Design a gear that a child pushes on by hand. Two of them mesh in the open on the side of a toy puppy, at 1:1, with their shafts 32 mm apart; a third, on the other side, only carries a leg.

The shafts are hexagons, 4.0 mm across the flats and 4.55 mm over their rounded corners. The gear must turn with the shaft and stay put, yet pull off again.

A leg plugs into the gear's outer face by two oval pegs, 4.88 x 4.7 mm with flats 4.4 mm apart, and 3.8 mm long. They are 16 mm apart, and their line passes 13.86 mm from the axis. The driving gear runs between the body wall and a wheel, 7.8 mm apart. The gear it drives stands 1 mm further out, so that the leg clears the driving gear.

The worst torque is 0.135 N m, with the legs held; normal speed is about 100 rpm. It runs dry, among dust and carpet fluff. 150,000 a year.

Two pegs 16 mm apart and 13.86 mm off the axis lie on a circle of 16 mm radius, 60 degrees apart. Six teeth on that circle each get a socket, so the leg fits in any of six positions. Two such circles also touch at the 32 mm shaft distance.

The teeth are 8 mm balls. At mid-mesh a ball stands between two others with about 0.3 mm free on each side, loose enough for fluff and careless fitting.

At 0.135 N m a ball takes 135 / 16 = 8.4 N. The 3.8 mm arm, 11 mm long from the hub, then sees 8.4 × 11 / 5.4 = 17 MPa. Acetal carries that. Dry on itself it wears faster than against nylon and may squeak, but this mesh is slow and lightly loaded.

The gear is cut flat to 5.6 mm, which fits the gap beside the wheel. Three flats of the bore grip by 0.01 mm each, 0.02 mm on the diameter, and the other three are free, so the push stays light. It is injection moulded, parted on the middle plane.

The part in build123d (millimetres):

```python
"""Ball gear. Six arms end in balls that mesh with another such gear; each ball has a socket."""

from math import radians, tan
from build123d import *

PITCH = 8.0
THICK = 8.0
SOCKET = 4.8
LEAD_IN = 0.3
SLIP = 0.1
DRAFT, FINE_DRAFT = 1.0, 0.55
BALLS, BALL_D, BALL_R = 6, 8.0, 2 * PITCH
GEAR_WIDE, GEAR_HUB, GEAR_ARM = 5.6, 10.0, 3.8
HEX = 4.0
HEX_MOUTH = 5.0
HEX_GRIP = 0.02  # on the diameter, by three flats of the bore
BALL_SOCKET = SOCKET + 0.01  # grips the leg's pegs, 4.88 wide, by 0.07


def lean(high, draft=DRAFT):
    return high * tan(radians(draft))


def turned(*outline):
    """The solid of revolution about z of an outline of (r, z) corners."""
    with BuildPart() as body:
        with BuildSketch(Plane.XZ):
            Polygon(*outline, align=None)
        revolve(axis=Axis.Z)
    return body.part


def socket_room(d, thick=THICK):
    """The room of a ball's socket: two drafted core pins meet in the middle, and each is d across half way down."""
    r, mouth = d / 2, thick / 2
    half = [(r + lean(mouth / 2 - LEAD_IN, FINE_DRAFT), mouth - LEAD_IN), (r + LEAD_IN, mouth), (0, mouth)]
    return turned(*[(x, -z) for x, z in half[::-1]], (r - lean(mouth / 2, FINE_DRAFT), 0), *half)


def hex_bore(wide, grip):
    """The room for a push fit on the hexagon shaft, centred on z = 0, with a lead-in at each end. Every second flat grips, on its whole width."""
    with BuildPart() as room:
        with BuildSketch():
            RegularPolygon((HEX + SLIP) / 2, 6, major_radius=False)
            RegularPolygon((HEX - grip) / 2, 3, major_radius=False, rotation=30, mode=Mode.INTERSECT)
        extrude(amount=wide / 2, both=True)
        for side in (1, -1):
            add(turned((0, side * wide / 2), (HEX_MOUTH / 2, side * wide / 2), (0, side * (wide - HEX_MOUTH) / 2)))
    return room.part


with BuildPart() as gear:
    with BuildSketch():
        Circle(GEAR_HUB / 2)
    extrude(amount=GEAR_WIDE / 2, both=True, taper=DRAFT)
    with PolarLocations(BALL_R / 2, BALLS):
        Cylinder(GEAR_ARM / 2, BALL_R, rotation=(0, 90, 0))
    with PolarLocations(BALL_R, BALLS):
        Sphere(BALL_D / 2)
    Box(3 * BALL_R, 3 * BALL_R, GEAR_WIDE, mode=Mode.INTERSECT)
    with PolarLocations(BALL_R, BALLS):
        add(socket_room(BALL_SOCKET, GEAR_WIDE), mode=Mode.SUBTRACT)
    add(hex_bore(GEAR_WIDE, HEX_GRIP), mode=Mode.SUBTRACT)

result = gear.part
```
